In a 454 kg crane scale this piece hangs between two 10 mm pins, passes the whole load of 4,450 N and is itself the spring whose strain is measured, by two gauges of 7 x 10 mm that should give at least 1 mV/V. Heights run from the lower pin's axis: the upper pin crosses it at 90 degrees, 89 mm up, between shackle eyes 22 mm apart; the lower pin, whose retaining rings stand 26.4 mm apart, carries a hook eye of 9 mm round section that reaches 14 mm above the axis; and a display housing with a seat of 26.2 x 20.2 mm grips the link between 54 and 70 mm, held front and back by pairs of M3 screws 15 mm apart at 62.5 mm. Nothing may yield at 8,900 N or under a twisting load, the whole scale should stay light enough to lift with one hand, and 20,000 are made a year for use in damp barns.

Low mass and a large elastic strain both point to aluminium, here 7075-T6, milled from bar and anodised against damp, with the gauge faces masked for bonding.

The gauges need a place where strain is high and even. A window of 21 x 22 mm, centred 43 mm up and so below the housing's seat, leaves two pillars of 2.5 x 20 mm: 4,450 / 100 = 44.5 MPa on average. The pillars stand at the outer edges, which resists side bending and twist far better than one central neck of the same area. The gauges go on their inner faces, sheltered inside the window. The output, estimated at 1.1 mV/V, is to be tested.

The body is 26 x 20 mm to suit the seat. At the bottom it thickens to a 26 mm fork, which leaves 7.9 mm of metal beside and below the 10.2 mm bore. An 11 mm slot, 18.5 mm up, clears the hook's eye. Window corners of R6 suit the cutter and soften the pillars' ends.

The model, in CadQuery:

```python
"""Load link."""

import cadquery as cq

PIN_SPAN = 89
BORE_D = 10.2
LUG_BORE_D = 10.5
LINK_W, LINK_T = 26, 20
FORK_T, FORK_DROP, FORK_END_R, FORK_TOP = 26, 13, 12, 25
SLOT_W, SLOT_TOP, STEP_R, STEP_CHAMFER = 11, 18.5, 3, 1
NECK_Z, NECK_L, NECK_R, PILLAR_W = 43, 22, 6, 2.5  # a window leaves two pillars: 1.1 mV/V at the rated load, and 120 Nm of twist
NECK_GAP = LINK_W - 2 * PILLAR_W
COVER_SCREW_Z, COVER_SCREW_PITCH, M3_CORE, M3_DEEP = 62.5, 15, 2.5, 8

lug = cq.Workplane("XZ", origin=(0, 0, PIN_SPAN)).circle(LINK_W / 2).extrude(FORK_T / 2, both=True)
lug_bore = cq.Workplane("XZ", origin=(0, 0, PIN_SPAN)).circle(LUG_BORE_D / 2).extrude(FORK_T, both=True)
slot = (
    cq.Workplane("XZ", origin=(0, 0, -FORK_DROP))
    .slot2D(2 * (FORK_DROP + SLOT_TOP), SLOT_W, 90)
    .extrude(FORK_T, both=True)
)
window = (
    cq.Workplane("XZ", origin=(0, 0, NECK_Z))
    .box(NECK_GAP, NECK_L, 2 * FORK_T)
    .edges("|Y")
    .fillet(NECK_R)
)
steps = (
    cq.Workplane("YZ", origin=(0, 0, FORK_TOP + PIN_SPAN / 2))
    .rarray(2 * LINK_T, 1, 2, 1)
    .box(LINK_T, PIN_SPAN, 2 * LINK_W)
    .edges("|X")
    .fillet(STEP_R)
)
step_chamfers = (
    cq.Workplane("YZ", origin=(0, 0, FORK_TOP + STEP_CHAMFER))
    .rarray(FORK_T, 1, 2, 1)
    .polygon(4 * STEP_CHAMFER, 4)
    .extrude(LINK_W, both=True)
)
bore = cq.Workplane("YZ").circle(BORE_D / 2).extrude(LINK_W, both=True)

link = (
    cq.Workplane("XY", origin=(0, 0, -FORK_DROP))
    .box(LINK_W, FORK_T, FORK_DROP + PIN_SPAN, centered=(True, True, False))
    .edges("|X and <Z")
    .fillet(FORK_END_R)
    .union(lug)
    .cut(lug_bore)
    .cut(slot)
    .cut(window)
    .cut(steps)
    .cut(step_chamfers)
    .cut(bore)
)

# cover screws: a core hole right through, tapped M3 from both faces; the threads are drawn as plain 3 mm bores
link = (
    link.copyWorkplane(cq.Workplane("XZ", origin=(0, -LINK_T / 2, COVER_SCREW_Z)))
    .rarray(COVER_SCREW_PITCH, 1, 2, 1)
    .cboreHole(M3_CORE, 3, M3_DEEP)
    .copyWorkplane(cq.Workplane("ZX", origin=(0, LINK_T / 2, COVER_SCREW_Z)))
    .rarray(1, COVER_SCREW_PITCH, 1, 2)
    .hole(3, M3_DEEP)
)

result = link
```
